When a release magnet pulls its plunger in, the plunger leaves the front plate behind. This part must keep carrying flux between the two. Distances run back from the plate's front face.

- Plate: 2.5 mm steel with a 17.5 mm hole; the part must stay fixed in it without welding and can't move forwards.
- Plunger: 13 mm across from 4.2 mm back when released, from 11.2 mm back when held.
- Plastic guide, inserted from the rear and gripped at both ends: 15.9 mm across over its first 0.8 mm, then widening evenly to 16.3 mm, which it keeps for the last 0.8 mm before 16.5 mm, where its 19 mm flange bears on this part.
- Coil former outside: a bore of 20.1 mm at its tightest, starting 3.1 mm back.
- Forward push from flange and guide: about 100 N.
- 50,000 are needed yearly.

Flux has to cross to the plunger in both positions. With its end at 16.5 mm, the sleeve still surrounds 5.3 mm of the full diameter when the plunger is held. It is turned from free-cutting steel tube, which wastes less than solid bar, and zinc plated.

The 17.53 mm rim is pressed into the plate with 0.03 mm of interference, led in by a small chamfer. The step up to 20 mm forms a shoulder behind the plate, so the 100 N bears on steel and not on the press fit.

Inside, the bore is 15.8 mm through the rim and 16.2 mm behind it. The guide's front end slides freely through the larger bore and grips only over about the last 2.5 mm of its travel; its body, which widens toward the rear seat, grips there over about the last 4.5 mm. Each seat has 0.1 mm of interference. The body's wall is 1.9 mm, a section of 108 mm² for the flux. A 0.4 mm chamfer at the rear eases the coil former on.

The part in CadQuery (millimetres):

```python
"""Pole sleeve."""

import cadquery as cq

SHEET = 2.5
PLATE_HOLE = 17.5
TIGHT = 0.03
EDGE = 0.4
SLEEVE_RIM, SLEEVE_BORE, RIM_EDGE = PLATE_HOLE + TIGHT, 15.8, 0.2
SLEEVE_D, SLEEVE_L, SLEEVE_REAR = 20, 16.5, 16.2  # leads the flux from the plate to the moving core


def turned(points):
    """A profile of (x, diameter), revolved about X."""
    return (
        cq.Workplane("XY")
        .polyline([(x, d / 2) for x, d in points])
        .close()
        .revolve(360, (0, 0, 0), (1, 0, 0))
    )


sleeve = turned([(0, SLEEVE_BORE), (0, SLEEVE_RIM - 2 * RIM_EDGE), (2 * RIM_EDGE, SLEEVE_RIM), (SHEET, SLEEVE_RIM), (SHEET, SLEEVE_D),
                 (SLEEVE_L, SLEEVE_D), (SLEEVE_L, SLEEVE_REAR), (SHEET + EDGE, SLEEVE_REAR), (SHEET, SLEEVE_BORE)])
sleeve = sleeve.faces(">X").edges(cq.selectors.RadiusNthSelector(-1)).chamfer(EDGE)

result = sleeve
```
